- Purpose: holds depth cameras behind the windows of a robot's shell. One bracket at the rear carries one camera, one at the front carries two. One design should serve both.
- Datum: the top of a painted steel tray, in the vertical plane of the cameras' backs.
- Camera: 62 x 27 x 25 mm, 60 g, with two M4 threads 44 mm apart across its back. Its cable leaves from the middle of the back.
- Camera centres: 169 mm above the tray at the rear; 70 and 169 mm at the front.
- The tray's edge is 5 mm behind that plane. At the front, a cable hole in the tray starts 51 mm behind it.
- The picture must stay steady while brush motors shake the frame at up to 45 Hz.
- 1,000 a year.

One pattern of holes covers both places: camera seats at 70 and 169 mm, of which the rear bracket uses only the upper. That makes a single part for 1,000 a year.

It is an L of S235, laser-cut, bent once, welded to the tray and painted with it. The upright is 68 mm wide, just more than a camera, and 185 mm tall. The foot reaches back 44 mm, and ends before the cable hole.

Vibration sets the thickness. At 5 mm, the upright's stiffness at the upper camera is 3 x 206,000 x 708 / 169³ = 91 N/mm. With 0.18 kg moving there, it swings at about 110 Hz on a rigid tray, well above the motors' 45. At 45 Hz the upper camera then moves 1 / (1 - (45 / 110)²) = 1.2 times as far as the frame.

Thinner sheet would not keep the picture steady. At 3 mm the upright would swing at about 60 Hz, and at 45 Hz the camera would move 1 / (1 - (45 / 60)²) = 2.3 times as far as the frame. At 2 mm it would be about 37 Hz, and the motors would pass through that on every start.

Each seat has two 4.5 mm holes for M4 x 10 screws, which reach 5 mm into the camera, and a 14 mm hole for the cable.

The model, in build123d:

```python
"""Camera bracket."""

import math
from functools import cache
from build123d import *

CAMERA_Z = 699
CAMERA_SCREW_X = 22
FRONT_CAMERA_Z = (600, CAMERA_Z)
TRAY_Z, TRAY_T = 524, 6
TRAY_TOP = TRAY_Z + TRAY_T
BRACKET_T = 5  # in thinner sheet the upper camera would shake with the brush motors


def corner_edges(points, radius=0):
    """The lines and arcs round corners (u, v) or (u, v, radius)."""
    corners, ends = [Vector(p[0], p[1]) for p in points], []
    for k, p in enumerate(points):
        c, r = corners[k], p[2] if len(p) > 2 else radius
        a, b = (corners[k - 1] - c).normalized(), (corners[(k + 1) % len(points)] - c).normalized()
        half = math.acos(max(a.dot(b), -1)) / 2
        ends.append((c + a * (r / math.tan(half)), c + (a + b).normalized() * (r / math.sin(half) - r), c + b * (r / math.tan(half))) if r else (c, c, c))
    edges = []
    for (a, mid, b), (after, _, _) in zip(ends, ends[1:] + ends[:1]):
        edges += [Edge.make_three_point_arc(a, mid, b)] if (a - b).length > 1e-6 else []
        edges += [Edge.make_line(b, after)] if (after - b).length > 1e-6 else []
    return edges


def outline(points, radius=0):
    face = Face(Wire(corner_edges(points, radius)))
    return face if face.normal_at().Z > 0 else -face


def rod(d, plane, a, b):
    return Solid.make_cylinder(d / 2, b - a, plane.offset(a))


XY, YZ, XZ = Plane.XY, Plane.YZ, Plane.XZ  # XZ looks the way the cameras do: its normal is -y
CUT = Mode.SUBTRACT


def pad(face, plane, a, b, mode=Mode.ADD):
    """Extrudes a sketch from a to b along the normal of its plane, into the piece that is being built."""
    extrude(plane.offset(a) * face, b - a, dir=plane.z_dir, mode=mode)


def holes(d, points, plane=XY, a=-2000, b=2000):
    add([rod(d, Plane(plane.from_local_coords(p), z_dir=plane.z_dir), a, b) for p in points], mode=CUT)


def pair(p):
    return [(-p[0], *p[1:]), tuple(p)]


def beside(points, t):
    """A polyline moved to its left by t, and whether each corner turns left."""
    p = [Vector(q[0], q[1]) for q in points]
    n = [Vector(a.Y - b.Y, b.X - a.X).normalized() for a, b in zip(p, p[1:])]
    n = list(zip([n[0], *n], [*n, n[-1]]))
    return [tuple(q + (a + b) * (t / (1 + a.dot(b))))[:2] for q, (a, b) in zip(p, n)], [a.cross(b).Z > 0 for a, b in n]


def folded(points, t, r=None):
    """The section of a bent sheet that lies to the left of a polyline; r is its inside radius."""
    r = r or t
    other, left = beside(points, t)
    radii = [(r + t, r) if turn else (r, r + t) for turn in left]
    radii[0] = radii[-1] = (0, 0)
    return outline([*((*p, q[0]) for p, q in zip(points, radii)), *((*p, q[1]) for p, q in zip(other[::-1], radii[::-1]))])


@cache
def make_camera_bracket():
    """Origin on the tray, under the face that the cameras lie on; they look toward -y."""
    top = CAMERA_Z - TRAY_TOP + 16
    with BuildPart() as p:
        pad(folded([(0, top), (0, 0), (44, 0)], BRACKET_T), YZ, -34, 34)
        for z in FRONT_CAMERA_Z:
            holes(4.5, pair((CAMERA_SCREW_X, z - TRAY_TOP)), XZ)
            holes(14, [(0, z - TRAY_TOP)], XZ)
    return p.part


result = make_camera_bracket()
```
